Air leaves a robot vacuum's fan low in the tail and must reach a vent high in its left side. This part leads it there.

- Datum: robot's centre on the floor; x left, y to the tail, z up, in mm.
- Fan outlet: faces +x at x 50, outside y 92.5 to 109.5, z 21 to 41.5. The fan is lowered in after this part and sits on soft rubber.
- Vent: 56 x 24, centred at x 152, y 60, z 57. Foam, 5 thick, lies on ribs behind it at a radius of 151 to 156.
- Upper shell: fitted later, from above. Inner radius about 160; underside at z 77.2, falling by 4 degrees behind y 95.
- Obstacles: container bay to x 100, ahead of y 90; wheel housing to x 127 ahead of y 44, and to x 145 ahead of y 33.5; a shell screw post, 11 across, at (114, 92).
- Support: a post for a 2.9 screw at (122, 74), top at z 39.1.
- Fan's inlet duct: fitted after the fan, and lies over the way from the outlet as far as x 79; lowest edge at z 42.4.
- About 300 Pa, warm dusty air.
- 100,000 a year.

The path must climb from a low outlet to a high vent past a screw post and the wheel housing. A closed duct of that shape would need two joined halves. I use the shell as roof and outer wall instead, so one ABS moulding is enough: a tube that opens into a trough.

The tube is 17.4 mm wide and 18.3 mm high where it leaves the fan's outlet. Its end slopes up at 45 degrees and turns the air into the trough through an opening of about 15 x 16 mm. One slide forms the tube.

At the fan, the tube's floor and sides reach 4 mm past the outlet, but its top does not. The fan can therefore drop in from above. A gap of 0.7 mm at the outlet's sides, underside and end keeps its vibration off the duct. A gap of 0.2 mm would be too small: the duct hangs on one screw, with 0.2 mm of play round the shell's post 20 mm away, so the tube's mouth, 76 mm from the screw, can swing by 0.8 mm and touch the fan. That swing is more than even the 0.7 mm, so the duct's screw is driven after the fan's, with the tube centred round the outlet. To make room for the gap, the tube is thinned there from inside, its floor to 1 mm and its sides to 0.7 mm at the least, and its top starts at x 50.7. The wider gap leaks a little more.

The trough's floor is 1.6 mm thick and rests on the screw post. Its walls, 2 mm thick at the floor and about 1.2 mm at the top, run aslant past the wheel housing and end 0.2 mm under the shell's roof, following its slope. At 300 Pa I accept the small leak there. An 11.4 mm hole clears the post of the shell's screw.

The model, in CadQuery:

```python
"""Exhaust duct."""

from math import atan2, cos, radians, sin, tan
import cadquery as cq

SIDES = (1, -1)  # left, right
DRAFT = 0.6
CLEAR_3 = 3.2
RADIUS, HEIGHT = 165, 83
SEAM = 20
TAIL_R = 163.8
SHELL_WALL = 2.8
SHELL_DRAFT = 1
CEILING = 77.2
LID_PIVOT_Y, LID_TILT = 95, 4  # behind this line the shell's underside falls by this angle
TOWERS = [(s * x, y) for s in SIDES for x, y in ((34, -122), (79, -56), (114, 92), (66, 133))]
FAN_AT = (8, 128)
SCROLL_OFFSET = (-2, -2)
SCROLL_R = 33.5
FAN_Z = (21, 41.5)
SNOUT_L, SNOUT_W = 44, 17
SNOUT_GAP = 0.7  # round the fan's outlet, to keep its vibration off the tube
EXHAUST_Z = 39.1
EXHAUST_T = 1.6
EXHAUST_SCREW = (122, 74)


def lean(height, draft=DRAFT):
    return abs(height) * tan(radians(draft))


def rect(x0, x1, y0, y1):
    return [(x0, y0), (x1, y0), (x1, y1), (x0, y1)]


def inset(points, distance):
    """A counterclockwise outline with its sides moved inward and its corners kept sharp."""
    moved = []
    for i, (x, y) in enumerate(points):
        x0, y0 = points[i - 1]
        x1, y1 = points[(i + 1) % len(points)]
        a, b = atan2(y - y0, x - x0), atan2(y1 - y, x1 - x)
        k = distance / (1 + cos(b - a))
        moved.append((x - k * (sin(a) + sin(b)), y + k * (cos(a) + cos(b))))
    return moved


def drafted(points, root, tip, true=None, draft=DRAFT, plane="XY"):
    """An outline extruded from root to tip, narrowing by the draft. It has its true size at the tip, or at the height true."""
    true = tip if true is None else true
    slope = tan(radians(draft)) * (1 if tip > root else -1)
    frame = cq.Plane.named(plane)
    start, end = (
        [frame.toWorldCoords((x, y, z)) for x, y in inset(points, (z - true) * slope)]
        for z in (root, tip)
    )
    loops = [start, end] + [[start[i - 1], start[i], end[i], end[i - 1]] for i in range(len(points))]
    faces = [cq.Face.makeFromWires(cq.Wire.makePolygon(loop, close=True)) for loop in loops]
    return cq.Workplane(obj=cq.Solid.makeSolid(cq.Shell.makeShell(faces)))


def slab(points, z0, z1, plane="XY"):
    """An outline on a plane, extruded straight from z0 to z1."""
    return cq.Workplane(plane).workplane(offset=z0).polyline(points).close().extrude(z1 - z0)


def shell_radius(z):
    return TAIL_R - lean(z - SEAM, SHELL_DRAFT)


def ceiling(y):
    return CEILING - lean(max(y - LID_PIVOT_Y, 0), LID_TILT)


SNOUT_X, SNOUT_Y = FAN_AT[0] + SCROLL_OFFSET[0] + SNOUT_L, FAN_AT[1] + SCROLL_OFFSET[1] - SCROLL_R + SNOUT_W / 2  # the middle of the fan's outlet
RISER_X = (87, 106)


def exhaust_blank():
    """A tube from the fan's snout rises into a trough behind the left vent; the upper shell is the trough's roof and outer wall."""
    front, back, floor = SNOUT_Y - SNOUT_W / 2 - EXHAUST_T, SNOUT_Y + SNOUT_W / 2 + EXHAUST_T, EXHAUST_Z + EXHAUST_T
    plan = [(RISER_X[0], front), (97, front), (101.2, 86.7), (101.2, 83), (145.2, 33.6), (145.2, 26), (RADIUS + 5, 26), (RADIUS + 5, back), (RISER_X[0], back)]
    room = inset(plan, 2)

    top_r = shell_radius(CEILING) - SHELL_WALL - 0.3
    height = CEILING - EXHAUST_Z
    shell = cq.Solid.makeCone(top_r + lean(height, SHELL_DRAFT), top_r, height, cq.Vector(0, 0, EXHAUST_Z), cq.Vector(0, 0, 1))
    under_lid = [(0, 0), (RADIUS, 0)] + [(y, ceiling(y) - 0.2) for y in (RADIUS, LID_PIVOT_Y, 0)]

    tube = drafted(rect(SNOUT_X - 4, RISER_X[1], front, back), EXHAUST_Z, FAN_Z[0] - 1.7, true=EXHAUST_Z).intersect(
        slab(riser_side(0), -RADIUS, 0, "XZ")
    )
    floor_plane = cq.Workplane("XY", origin=(0, 0, EXHAUST_Z))
    return (
        drafted(plan, EXHAUST_Z, CEILING, true=EXHAUST_Z)
        .cut(drafted(room, CEILING, floor))
        .intersect(cq.Workplane(obj=shell))
        .intersect(slab(under_lid, 0, RADIUS, "YZ"))
        .union(slab(rect(SNOUT_X + SNOUT_GAP, RISER_X[0] + 1, front, back), EXHAUST_Z, floor))
        .union(tube)
        .cut(slab(rect(RISER_X[0] + 2.2, RISER_X[1] - 1.8, front + 2.2, back - 2.2), EXHAUST_Z - 0.8, floor))
        .cut(floor_plane.pushPoints([TOWERS[2]]).circle(11.4 / 2).extrude(EXHAUST_T))
        .cut(floor_plane.pushPoints([EXHAUST_SCREW]).circle(CLEAR_3 / 2).extrude(EXHAUST_T))
    )


def riser_side(inset):
    """The tube's end slopes up, and turns the air into the trough."""
    x, z = RISER_X[1] - inset, EXHAUST_Z - 4 + inset / 2
    return [(0, 0), (x - z, 0), (x, z), (x, HEIGHT), (0, HEIGHT)]


def exhaust_passage():
    passage = drafted(
        rect(SNOUT_Y - SNOUT_W / 2 - 0.2, SNOUT_Y + SNOUT_W / 2 + 0.2, FAN_Z[0] - 0.2, EXHAUST_Z),
        SNOUT_X - 5, RISER_X[1], true=SNOUT_X + SNOUT_GAP, plane="YZ",
    )
    # room for the fan's outlet; it is short and has no draft, which leaves the tube's sides 0.7 thick
    outlet = slab(
        rect(SNOUT_Y - SNOUT_W / 2 - SNOUT_GAP, SNOUT_Y + SNOUT_W / 2 + SNOUT_GAP, FAN_Z[0] - SNOUT_GAP, EXHAUST_Z + 1),
        SNOUT_X - 6, SNOUT_X + SNOUT_GAP, "YZ",
    )
    return passage.union(outlet).intersect(slab(riser_side(EXHAUST_T), -RADIUS, 0, "XZ"))


result = exhaust_blank().cut(exhaust_passage())
```
